Service staff reach the wiring of a countertop food machine through an opening in its left wall, and this part closes it. The opening is 330 mm long and 170 mm high with 10 mm corner radii; from its centre, M4 threads sit in the wall at -173, 0 and +173 mm along, both 93 mm above and 93 mm below. Mains wiring runs behind, so the part must be earthed: a lead with an M6 ring tag ends 130 mm to the left and 40 mm below centre, seen from outside. The wall is brushed stainless steel, in plain view, and wiped with wet cloths. Yearly need: 2,000.

A flat plate laid over the opening is enough, since it only has to shut out fingers and splashes. It is 362 x 202 mm, so it laps the wall by 16 mm all round, with the screws in the middle of that lap, 8 mm from either edge. It has no vents: wet cloths pass over this side.

The material is 1.21 mm 304 stainless with the brushed face outward, to match the wall. It is laser-cut and needs no bends. The corners have a 6 mm radius, so they don't catch a cloth or a sleeve.

The six holes are 5 mm for M4 screws, which allows for a wall that has moved a little in welding. The earth lead goes on an M6 x 10 stainless stud, welded to the inner face by capacitor discharge, with no hole through the sheet. This sheet is too thin for a pressed-in stud: a flush-head M6 one needs at least 1.6 mm, 0.39 mm more than there is, and could turn or pull out and leave the cover unearthed.

The part in FreeCAD (millimetres):

```python
"""Side cover."""

import FreeCAD as App
import Part
from FreeCAD import Vector

SIDES = (-1, 1)
COVER_T = 1.21
COVER_HOLE = 5
HATCH_L = 330
HATCH_H = 170
HATCH_LAP = 16
HATCH_EARTH = (-130, -40)
HATCH_SCREWS = [(k * (HATCH_L + HATCH_LAP) / 2, s * (HATCH_H + HATCH_LAP) / 2) for s in SIDES for k in (-1, 0, 1)]
EARTH_D = 6
EARTH_L = 10

length = HATCH_L + 2 * HATCH_LAP
height = HATCH_H + 2 * HATCH_LAP
cover = Part.makeBox(length, height, COVER_T, Vector(-length / 2, -height / 2, 0))
corners = [e for e in cover.Edges if abs(e.Vertexes[0].Z - e.Vertexes[-1].Z) > COVER_T / 2]
cover = cover.makeFillet(6, corners)
cover = cover.cut([Part.makeCylinder(COVER_HOLE / 2, COVER_T, Vector(x, y, 0)) for x, y in HATCH_SCREWS])
# M6 earth stud, welded to the inner face at z = 0
cover = cover.fuse(Part.makeCylinder(EARTH_D / 2, EARTH_L, Vector(*HATCH_EARTH, -EARTH_L)))

result = cover.removeSplitter()
Part.show(result)
```
